- Corner post of a robot's cabinet, between a side wall that stands upright and a rear wall that leans inward by 10°.
- Stands on a level frame, 6.35 mm thick, and carries a level plate 421 mm above that frame.
- An M6 screw comes straight up through the frame, another straight down through the plate. The upper one stands 74 mm further forward. Both lie 20 mm inside the outer faces of the two walls, measured square to each.
- Both walls are 1.52 mm sheet and end 40.3 mm short of the corner. The post's outside continues their faces.
- Wall screws are M4, 50 mm in from the corner's outer faces. Measured up the slope from where the rear wall's outer face meets the level of the frame's underside, they sit at 42, 302 and 402 mm (rear wall) and 42, 222 and 402 mm (side wall).
- Shares in a tilting moment of 200 N m on the plate above.
- One a year.

The post has the same section all the way up, so it is sawn from a 6063 corner profile. Only its ends and holes are its own.

The section is a quarter round of radius 40 mm with a 3 mm wall. Two wings, set back by the sheet's 1.52 mm, let the walls lie flush with the round. They are 4 mm thick, which gives an M4 screw more than five turns of thread, so no nuts are needed.

The post leans with the rear wall, while frame and plate are level. Both ends are therefore mitred by 10°, and the piece is about 427 mm long up the slope.

The end screws stand upright, so their threads run at 10° to the post. Over 15 mm of depth they drift by 2.6 mm. The rib inside the corner is 14 mm thick and still leaves about 2 mm of wall beside the thread.

CAD program (build123d, mm):

```python
"""Right rear post."""

import math
from functools import cache
from build123d import *

PITCH = {1.6: 0.35, 2: 0.4, 2.5: 0.45, 3: 0.5, 4: 0.7, 5: 0.8, 6: 1, 8: 1.25}
LENGTH, WIDTH, CORNER = 660, 530, 40
SHEET = 1.52
WAIST_Z = 318
TOP_Z = 758
FRAME_T = 6.35
TOP_T = 12.7
LEAN = 10  # of the rear wall
WING, WING_T, POST_WALL, POST_RIB, POST_SCREW, POST_EDGE = 20, 4, 3, 14, 20, 0.5  # corner profile
WALL_SCREW_Z, REAR_SCREW_Z = (360, 540, 720), (360, 620, 720)
X = Vector(1, 0, 0)
Y = Vector(0, 1, 0)
FLIP = Rot(180, 0, 0)
CUT = Mode.SUBTRACT


def face_at(origin, normal, x_dir=None):
    """A place whose z points along normal."""
    normal = Vector(normal)
    return Plane(origin, x_dir or (Y if abs(normal.X) > 0.5 else X), normal).location


def outline(points, plane=Plane.XY, radius=0):
    """A closed sketch through points; a third number rounds that corner."""
    with BuildSketch(plane) as sketch:
        Polygon(*[point[:2] for point in points], align=None)
        for point in points:
            if r := point[2] if len(point) > 2 else radius:
                fillet(sketch.vertices().sort_by_distance((*point[:2], 0))[0], r)
    return sketch.sketch


def half_section(points):
    """The sketch of a turned shape, from (diameter, z); a third number chamfers that corner."""
    flat, path = [Vector(point[0] / 2, point[1]) for point in points], []
    for k, (here, point) in enumerate(zip(flat, points)):
        sides = flat[k - 1], flat[(k + 1) % len(flat)]
        path += [here + (side - here).normalized() * point[2] for side in sides] if len(point) > 2 else [here]
    return outline([(p.X, p.Y) for p in path], Plane.XZ)


@cache
def turned(*points):
    with BuildPart() as part:
        revolve(half_section(points), Axis.Z)
    return part.part


def drilled(d, depth):
    return turned((0, 0), (d, 0), (d, -depth), (0, -depth))


def tapped(m, depth):
    """A blind thread, with the tap drill's run-out under it."""
    core, floor = round(m - PITCH[m], 1 if m > 3 else 2), depth + 2 * PITCH[m]
    return turned((0, 0), (m, 0), (m, -depth), (core, -depth), (core, -floor), (0, -floor - 0.3 * core))


def holes(places, shape):
    """Cuts a hole of that shape at each place."""
    with Locations(*places):
        add(shape, mode=CUT)


SLOPE = math.tan(math.radians(LEAN))
REAR_WALL = Pos(LENGTH / 2, 0, WAIST_Z) * Rot(0, -LEAN, 0)  # x out of the wall, z up it
POST_Y = WIDTH / 2 - CORNER
UPPER_POST_Z = WAIST_Z + FRAME_T, TOP_Z - TOP_T


def rear_x(z, inward=0):
    """Where the leaning wall, or a plane so far inside it, passes the height z."""
    return LENGTH / 2 - (z - WAIST_Z) * SLOPE - inward / math.cos(math.radians(LEAN))


LEANING_TOP = WAIST_Z + (TOP_Z - WAIST_Z) / math.cos(math.radians(LEAN))


def post_section():
    """A quarter round with two wings for the panels and a rib for the end screws."""
    with BuildSketch() as sketch:
        Circle(CORNER)
        Circle(CORNER - POST_WALL, mode=CUT)
        Rectangle(CORNER, CORNER, align=(Align.MIN, Align.MIN), mode=Mode.INTERSECT)
        with Locations((CORNER - SHEET - WING_T / 2, (4 - WING) / 2)):
            Rectangle(WING_T, WING + 4)
        with Locations(((4 - WING) / 2, CORNER - SHEET - WING_T / 2)):
            Rectangle(WING + 4, WING_T)
        with Locations((POST_SCREW, POST_SCREW)):
            Rectangle(POST_RIB + 5, POST_RIB, rotation=45)
        fillet([v for v in sketch.vertices() if abs(math.hypot(v.X, v.Y) - CORNER + POST_WALL) < 0.01 and min(v.X, v.Y) > POST_RIB], 2)
        fillet([v for v in sketch.vertices() if max(v.X, v.Y) > CORNER - 0.01], POST_EDGE)
    return sketch.sketch


def wing_holes(heights, wings="xy"):
    return [face_at((CORNER - SHEET, -WING / 2, z), X) if wing == "x" else face_at((-WING / 2, CORNER - SHEET, z), Y) for wing in wings for z in heights]


def rear_post_place(side):
    return REAR_WALL * Pos(-CORNER, side * POST_Y, -WAIST_Z)


def rear_post_screw(side, z):
    return Pos(rear_x(z, CORNER - POST_SCREW), side * (POST_Y + POST_SCREW), z)


@cache
def make_right_rear_post():
    """Leans with the rear wall, so both ends are mitred. Drawn with z up the slope, along the axis of the 40 mm round; the brief's heights up the slope start at z = 318.
    x points out of the rear wall, y out of the side wall."""
    level = rear_post_place(1).inverse()
    with BuildPart() as part:
        extrude(post_section().moved(Pos(0, 0, WAIST_Z - CORNER)), LEANING_TOP - WAIST_Z + 2 * CORNER)
        for z, keep in zip(UPPER_POST_Z, (Keep.TOP, Keep.BOTTOM)):
            split(bisect_by=Plane(level * Pos(0, 0, z)), keep=keep)
        holes([level * rear_post_screw(1, UPPER_POST_Z[1]), level * rear_post_screw(1, UPPER_POST_Z[0]) * FLIP], tapped(6, 15))
        holes(wing_holes(REAR_SCREW_Z, "x") + wing_holes(WALL_SCREW_Z, "y"), drilled(4, WING_T))
    return part.part


result = make_right_rear_post()
```
